- Two unbalance motors hang on the thin side walls of a screen box, one on each side. This part joins their seats through the box, so that the walls need not carry the motors' bending.
- Its axis runs straight across, 387.5 mm above the floor. It passes through the walls, their reinforcements and the motor seats, whose holes are cut to suit.
- The seats' outer faces lie 292 mm either side of the centre. They are milled flat after all welding, and nothing may stand proud of them.
- Load: each motor pulls with 2,000 N, 97 mm outside its wall, and reverses at 24 Hz.
- Media with water passes below, over a lined floor 280 to 292 mm high. At least 66 mm must stay free, three times the 22 mm holes that the media falls through.
- The deck's ribs above reach down to 429 mm.
- The part receives 4 mm of lining inside the box.
- 60 a year.

The motors bend whatever joins them with 2,000 x 0.097 = 194 N m, reversing 24 times a second. That calls for low stress in little height, so I use a solid bright bar of 50 mm in S235. Its section modulus is about 12,300 mm³, and if it takes the whole moment it sees 194,000 / 12,300 = 16 N/mm².

Its welds set the size. Reversing, 16 N/mm² is a swing of 32, and beside a weld the steel stands only about 40 over 100 million cycles, which pass in 1,200 hours. A thick-walled pipe of 42.4 x 6 mm has only 5,500 mm³. It would see 35 N/mm², a swing of 70, which is 30 too much. The bar weighs 9 kg, 6 more than that pipe.

With 4 mm of lining the bar is 58 mm across. It leaves 66 to 78 mm over the sloping floor and 12 mm under the deck's ribs. At the floor's high side that is just the 66 mm asked for, so the lining there must not go on thicker than 4 mm. Being round, it has no flat top on which media could settle.

The bar is 582 mm long and runs through both seats, so that it can be welded directly to them and the moment need not pass through the sheet. I ask the designers of the walls, reinforcements and seats for holes of 50.4 mm, which leave it 0.2 mm all round. Each end stops 1 mm below the seat's finished face, so the milling cutter and the motor's foot clear it.

It is sawn square from stock and needs no other machining.

The part in FreeCAD (millimetres):

```python
"""Cross bar. Runs through both seats, so that the motors' pull and overhang do not work the sheet of the walls.
Lined, it leaves the media 66 or more over the pan, three times the deck's holes.
Drawn upright, with one end at z = 0; in the machine it lies across."""

import FreeCAD as App
import Part

BOX_X = 268
CROSS_BAR_D = 50  # solid, to keep the stress low beside its welds
SEAT_THICK, SEAT_RIB = 14, 10  # the hollow behind the plate clears the bolts
SEAT_BACK_X = BOX_X + SEAT_RIB
SEAT_X = SEAT_BACK_X + SEAT_THICK
BAR_SHORT = 1
BAR_X = SEAT_X - BAR_SHORT
height = 2 * BAR_X

result = Part.makeCylinder(CROSS_BAR_D / 2, height)
Part.show(result)
```
